A ceramic pressure cell is pumped out through a pocket in its back, and this piece closes it for good.

The pocket is 3.5 mm across and 2.8 mm deep in alumina, measured from the cell's flat back. A getter pill, 3 mm across and 1.5 mm high, has to hang from the piece inside the pocket without touching its floor, and is spot-welded on beforehand. A circuit board lies 2 mm above the back.

The closure is brazed at 900 °C in high vacuum, then sees air outside and vacuum inside for years, at 0 to 60 °C and at 70 °C when baked. The air's push on it is about 1 N. We need 2,000 a year.

With only 1 N on it, the plug's real task is a joint that never leaks. I make it from Kovar: it expands nearly like alumina, so the braze is hardly strained, and the pill can be spot-welded to it.

A flat head, 5 mm across and 0.5 mm thick, covers the pocket and leaves a braze land 0.75 mm wide all round. It stands 1.5 mm clear of the board above. The head also sets the depth, so no jig is needed for that.

Below it a spigot of 3.4 mm centres the plug in the pocket with 0.05 mm all round. It is 1 mm long, so with the pill it reaches 2.5 mm down and stays 0.3 mm off the floor.

The spigot is turned from 5 mm rod, whose own surface serves as the head's rim. The metal is left bare for the active braze.

CAD program (build123d, mm):

```python
"""Vacuum plug."""

from build123d import *

PLUG_D = 3.4
PLUG_L = 1
PLUG_HEAD_D = 5
PLUG_HEAD_H = 0.5
UP = (Align.CENTER, Align.CENTER, Align.MIN)
DOWN = (Align.CENTER, Align.CENTER, Align.MAX)

with BuildPart() as plug:
    Cylinder(PLUG_HEAD_D / 2, PLUG_HEAD_H, align=UP)
    Cylinder(PLUG_D / 2, PLUG_L, align=DOWN)

result = plug.part
```
